Each side of a tracked rover has a rubber belt, driven at its raised tail by one toothed wheel. Design that wheel. Axial positions are from the belt's middle, positive outward.

- Belt: 52 mm wide, 8 mm carcass with its cords in the middle, pitch 30 mm. Half-round drive lugs of 6 mm radius stand inside it, 20 mm wide.
- The belt must run as fast as the rover's 370 mm tyres. The tail shaft turns 28/13 times as fast as they do.
- Shaft: 25 mm, with an 8 mm parallel key whose straight part ends at +7.5. Parts clamped on the shaft meet the wheel at -8 and +14.
- A chain guard stands at -20.5 and a side plate at +25.
- Peak torque on this shaft is 58 N m. The belt wraps about 140 degrees.
- Sand and small stones get in. 20 a year.

Equal speed fixes the size: 370π x 13/28 = 540 mm a turn, which is 18 pitches of 30 mm. The cords run 4 mm outside the rim, so the rim is 171.9 - 8 = 163.9 mm across.

The lugs are half round, so the teeth can be plain flutes of 6.5 mm radius, milled into a turned aluminium blank. That leaves 0.5 mm round each lug. The pull takes up that play and would press each lug's root against the edge of its flute, a corner of about 90 degrees that would cut the rubber if it were left sharp. Both edges of every flute are therefore rounded to 1 mm, and the lug bears on the rounding, about 1 mm below its root. Seven flutes share 58 N m / 86 mm = 675 N.

The rim is 41 mm wide and clears the guard by 1.5 mm. Both faces are recessed to a 22 mm web, and six 36 mm holes take out more weight. Under the flutes 5.4 mm of rim remains. The keyway is broached. Its loaded length is 15.5 mm, so 4.6 kN on 15.5 x 3.66 mm gives 82 MPa, which 6061-T6 carries. Ordinary black anodising, 10 to 25 µm thick, would soon wear through in sand, so the wheel is hard anodised, 50 µm thick. That grows about 25 µm on each surface and would take 0.05 mm off the 25.04 mm bore, so the bore and keyway are masked.

The part in build123d (millimetres):

```python
"""Track sprocket. Drives the track at the tail, where seven lugs lie in its flutes.
z is measured outward from the rover's middle; the belt's middle is at z = 210.
Hard anodised black, 0.05 thick, with the bore and keyway masked."""

import math
from build123d import *

def ring(circle, count, start=0):
    """Points on a bolt circle."""
    return [(circle / 2 * math.cos(a), circle / 2 * math.sin(a)) for a in (math.radians(start + 360 * k / count) for k in range(count))]


LEAD_IN = 0.3
SLIP = 0.04
KEY_W = 8
KEY_TOP = 15.8
CHAIN_PITCH = 12.7
CHAIN_TEETH = 15
AXLE_LINKS = 108
MOTOR_LINKS = 36
STEP_UP, TAIL_LINKS, TAIL_RISE = (28, 13), 50, 45  # from the rear axle to the tail shaft, so that track and tyres run equally fast
FREE_LINKS = TAIL_LINKS - sum(STEP_UP) / 2
WHEELBASE, MOTOR_SPAN = ((links - CHAIN_TEETH) / 2 * CHAIN_PITCH for links in (AXLE_LINKS, MOTOR_LINKS))
TAIL_SPAN = CHAIN_PITCH / 4 * (FREE_LINKS + math.sqrt(FREE_LINKS ** 2 - 2 * ((STEP_UP[0] - STEP_UP[1]) / math.pi) ** 2))
TYRE_D = 370
AXLE_Y = WHEELBASE / 2
AXLE_Z = TYRE_D / 2
AXLE_D = 25
CARCASS = 8
LUG_R = 6
FLUTE_EDGE = 1  # rounds both edges of a flute, where the pull presses on a rubber lug
TRACK_PITCH = 30
TRACK_TEETH = 18
WHEEL_TO = 232
TAIL_HUB = (202, 224)
TAIL_WHEEL = (AXLE_Y + TAIL_SPAN * math.cos(math.radians(TAIL_RISE)), AXLE_Z + TAIL_SPAN * math.sin(math.radians(TAIL_RISE)), TRACK_PITCH * TRACK_TEETH / math.tau - CARCASS / 2)
BESIDE_GUARD = 191


def steps(z, *lengths):
    """A turned line from z on: each length is (diameter, where it ends)."""
    line = []
    for d, end in lengths:
        line += [(d / 2, z), (d / 2, end)]
        z = end
    return line


def outline(points, plane=Plane.XY):
    """A face with straight edges that looks along the plane's normal."""
    face = Face(Wire.make_polygon(points))
    return plane * (face if face.normal_at().Z > 0 else Face(Wire.make_polygon(points[::-1])))


def turned(outside, inside=None, lead=LEAD_IN):
    """Half the section of a turned piece, with a lead-in on every square outer corner."""
    line = [Vector(p) for p in outside + (inside or [(0, outside[0][1]), (0, outside[-1][1])])[::-1]]
    points = []
    for before, p, after in zip(line[-1:] + line, line, line[1:] + line[:1]):
        a, b = p - before, after - p
        broken = lead and p.X > 0 and min(a.length, b.length) > 3 * lead and a.normalized().cross(b.normalized()).Z > 0.99
        points += [p - a.normalized() * lead, p + b.normalized() * lead] if broken else [p]
    return outline(points, Plane.XZ)


def tangent(a, b):
    """Ends of the outer tangent from circle a to circle b, each (x, y, radius), going anticlockwise."""
    angle = math.atan2(b[1] - a[1], b[0] - a[0]) - math.acos((a[2] - b[2]) / math.dist(a[:2], b[:2]))
    return [Vector(x + r * math.cos(angle), y + r * math.sin(angle)) for x, y, r in (a, b)]


def belt_edges(circles):
    """Lines and arcs of a taut line laid anticlockwise round circles; radius 0 is a corner."""
    runs = [tangent(a, b) for a, b in zip(circles, circles[1:] + circles[:1])]
    path = []
    for (start, end), (following, _) in zip(runs, runs[1:] + runs[:1]):
        path.append(Edge.make_line(start, end))
        if (following - end).length > 1e-6:
            path.append(Edge.make_tangent_arc(end, end - start, following))
    return path


def enclosed(circles, z=0, grow=0):
    """The face inside that line."""
    return Pos(0, 0, z) * Face(Wire(belt_edges([(x, y, r + grow) for x, y, r in circles])))


def disc(d, at=(0, 0), z=0):
    return Pos(*at, z) * Face(Wire.make_circle(d / 2))


def patch(x0, x1, y0, y1, z=0, r=0):
    """A rectangle between limits, with corner radius r."""
    return enclosed([(x0 + r, y0 + r, r), (x1 - r, y0 + r, r), (x1 - r, y1 - r, r), (x0 + r, y1 - r, r)], z)


def keyway(z):
    return patch(0, KEY_TOP, -KEY_W / 2, KEY_W / 2, z)


def fluted(r, flute, edge, z):
    """A wheel's outline with half-round flutes, one of them on +x; edge is the radius that rounds their edges."""
    turn = math.acos(((r - edge) ** 2 + r ** 2 - (flute + edge) ** 2) / (2 * r * (r - edge)))
    middle = Vector((r - edge) * math.cos(turn), (r - edge) * math.sin(turn))  # of a rounding
    out, across = middle.normalized(), (Vector(r, 0) - middle).normalized()
    land, crest, wall = (middle + way * edge for way in (out, (out + across).normalized(), across))

    def at(k, side, p):
        return (Rot(0, 0, 360 * k / TRACK_TEETH) * Pos(p.X, side * p.Y, z)).position

    path = []
    for k in range(TRACK_TEETH):
        path += [Edge.make_three_point_arc(at(k, -1, land), at(k, -1, crest), at(k, -1, wall)),
                 Edge.make_three_point_arc(at(k, -1, wall), at(k, 1, Vector(r - flute, 0)), at(k, 1, wall)),
                 Edge.make_three_point_arc(at(k, 1, wall), at(k, 1, crest), at(k, 1, land)),
                 Edge.make_three_point_arc(at(k, 1, land), at(k + 0.5, 1, Vector(r, 0)), at(k + 1, -1, land))]
    return Face(Wire(path))


d, width = 2 * TAIL_WHEEL[2], WHEEL_TO - BESIDE_GUARD
with BuildPart() as sprocket:
    revolve(turned(steps(BESIDE_GUARD, (d + 2, WHEEL_TO)), steps(BESIDE_GUARD, (140, TAIL_HUB[0]), (AXLE_D + SLIP, TAIL_HUB[1]), (140, WHEEL_TO))))
    extrude(disc(2 * d, z=BESIDE_GUARD) - fluted(d / 2, LUG_R + 0.5, FLUTE_EDGE, BESIDE_GUARD), width, mode=Mode.SUBTRACT)  # down to the rim and its flutes
    chamfer([edge for k in (0, -1) for edge in sprocket.edges().group_by(Axis.Z)[k] if edge.length < width], LEAD_IN)  # both ends of the rim
    extrude([keyway(BESIDE_GUARD), *(disc(36, at, BESIDE_GUARD) for at in ring(92, 6, 30))], width, mode=Mode.SUBTRACT)

result = sprocket.part
```
